In a robot's nose the electronics need a carrier above a rocking beam, whose top rises to 109 mm above the base plate. Distances are ahead of the frame's front wall, whose top edge is 118 mm above the plate, 8 mm thick, and has two M4 threads 95 mm each side of centre. The base plate has three M5 threads 157 mm ahead, at the centre and 112 mm to each side. On top go a control board (holes 110 x 90 mm), a 0.6 kg computer (holes 84 x 104 mm) and two M5 pillars for the shell, 96 mm ahead and 121 mm each side of centre. A cable clamp beside the computer needs an M4 fixing 33 mm ahead and 118 mm to the right. A 0.45 kg scanner's bracket needs two M4 fixings facing forward, 44 mm apart and 23 mm above the plate, and a speaker sits beside it on two more, 68 mm apart. The build is 800 a year.

The loads are light, so one sheet of 2 mm DC01 serves as front and table. It is laser cut, bent twice and zinc plated.

The foot points forward, where its three screws are reached from above. The upright stands 141 mm ahead of the front wall, and the table runs back from it onto the wall's top edge. Held at both ends, 2 mm doesn't sag under the computer. The table's underside is 118 mm up and clears the beam by 9 mm.

A width of 260 mm takes board and computer side by side, with the pillars near the edges.

A 2 mm sheet gives an M4 screw fewer than three threads. The sheet therefore has holes for pressed-in clinch nuts and standoffs, and board, computer and pillars can be screwed on from above, on the bench, before the unit goes into the robot.

The part in CadQuery (millimetres):

```python
"""Bulkhead. Its top is a table over the beam, for the control board and the computer.

x = 0 is the upright's front face, 141 ahead of the front wall, and z = 0 is the top of the base plate; -x is forward and -y is left.
BULKHEAD_X, WALL_X0 and the places of what it carries count from the robot's middle, and their heights, BASE_TOP and FRONT_TOP from the floor.
"""

import cadquery as cq

BASE_TOP = 35
THICK_T = 8
WALL_X0 = -244
FRONT_TOP = 153
SHEET_T = 2
BULKHEAD_X = -385
BULKHEAD_W = 260
BULKHEAD_FOOT = 28
LIDAR_Z = 80
CONTROL_BOARD = (120, 100)
CONTROL_AT = (-312, -62)
BOARD_EDGE = 5
COMPUTER_AT = (-312, 51)
COMPUTER_HOLES = (84, 104)
CLAMP_EAR = 15
TABLE_CLAMP = (-262, 118)
CLEAR = {3: 3.4, 4: 4.5, 5: 5.5, 6: 6.6, 8: 9}  # clearance holes
CLINCH_HOLE = {4: 5.4, 5: 6.4}


def corners(dx, dy, centre=(0, 0)):
    return [(centre[0] + i * dx / 2, centre[1] + j * dy / 2) for i in (-1, 1) for j in (-1, 1)]


PILLARS_AT = [(BULKHEAD_X + 45, y) for y in (-121, 121)]
BULKHEAD_FOOT_HOLES = [(-16, y) for y in (-112, 0, 112)]


def shifted(points, by):
    return [(x + by[0], y + by[1]) for x, y in points]


def board_holes(size, centre=(0, 0)):
    return corners(size[0] - 2 * BOARD_EDGE, size[1] - 2 * BOARD_EDGE, centre)


TABLE_SCREW_Y = 95
TABLE_Z = FRONT_TOP - BASE_TOP  # underside of the table
TABLE_END = WALL_X0 + THICK_T + 2 - BULKHEAD_X
BEND_IN = SHEET_T
BEND_OUT = BEND_IN + SHEET_T
LIDAR_BRACKET_HOLES = [(y, LIDAR_Z - 22) for y in (-22, 22)]
SPEAKER_AT, SPEAKER_PITCH = (-84, 76), 68
SPEAKER_HOLES = [(SPEAKER_AT[0] + k * SPEAKER_PITCH / 2, SPEAKER_AT[1]) for k in (-1, 1)]
TABLE_NUTS = corners(*COMPUTER_HOLES[::-1], COMPUTER_AT) + [(TABLE_CLAMP[0] - CLAMP_EAR, TABLE_CLAMP[1])]
TABLE_SCREWS = [(WALL_X0 + THICK_T / 2, y) for y in (-TABLE_SCREW_Y, TABLE_SCREW_Y)]
STANDOFF_D = 4.2

on_table = ((TABLE_NUTS, CLINCH_HOLE[4]), (PILLARS_AT, CLINCH_HOLE[5]), (board_holes(CONTROL_BOARD, CONTROL_AT), STANDOFF_D), (TABLE_SCREWS, CLEAR[4]))

# the bent sheet: foot, upright and table
part = (
    cq.Workplane("XZ")
    .moveTo(-BULKHEAD_FOOT, 0)
    .lineTo(SHEET_T - BEND_OUT, 0)
    .tangentArcPoint((BEND_OUT, BEND_OUT))
    .lineTo(SHEET_T, TABLE_Z - BEND_IN)
    .tangentArcPoint((BEND_IN, BEND_IN))
    .lineTo(TABLE_END, TABLE_Z)
    .lineTo(TABLE_END, TABLE_Z + SHEET_T)
    .lineTo(BEND_OUT, TABLE_Z + SHEET_T)
    .tangentArcPoint((-BEND_OUT, -BEND_OUT))
    .lineTo(0, SHEET_T + BEND_IN)
    .tangentArcPoint((-BEND_IN, -BEND_IN))
    .lineTo(-BULKHEAD_FOOT, SHEET_T)
    .close()
    .extrude(BULKHEAD_W / 2, both=True)
)

# holes in the upright
part = part.cut(
    cq.Workplane("YZ")
    .pushPoints(shifted(LIDAR_BRACKET_HOLES + SPEAKER_HOLES, (0, -BASE_TOP)))
    .circle(CLINCH_HOLE[4] / 2)
    .extrude(SHEET_T)
)

# holes in the foot
part = part.cut(
    cq.Workplane("XY")
    .pushPoints(BULKHEAD_FOOT_HOLES)
    .circle(CLEAR[5] / 2)
    .extrude(SHEET_T)
)

# holes in the table
for places, d in on_table:
    part = part.cut(
        cq.Workplane("XY", origin=(0, 0, TABLE_Z))
        .pushPoints(shifted(places, (-BULKHEAD_X, 0)))
        .circle(d / 2)
        .extrude(SHEET_T)
    )

result = part
```
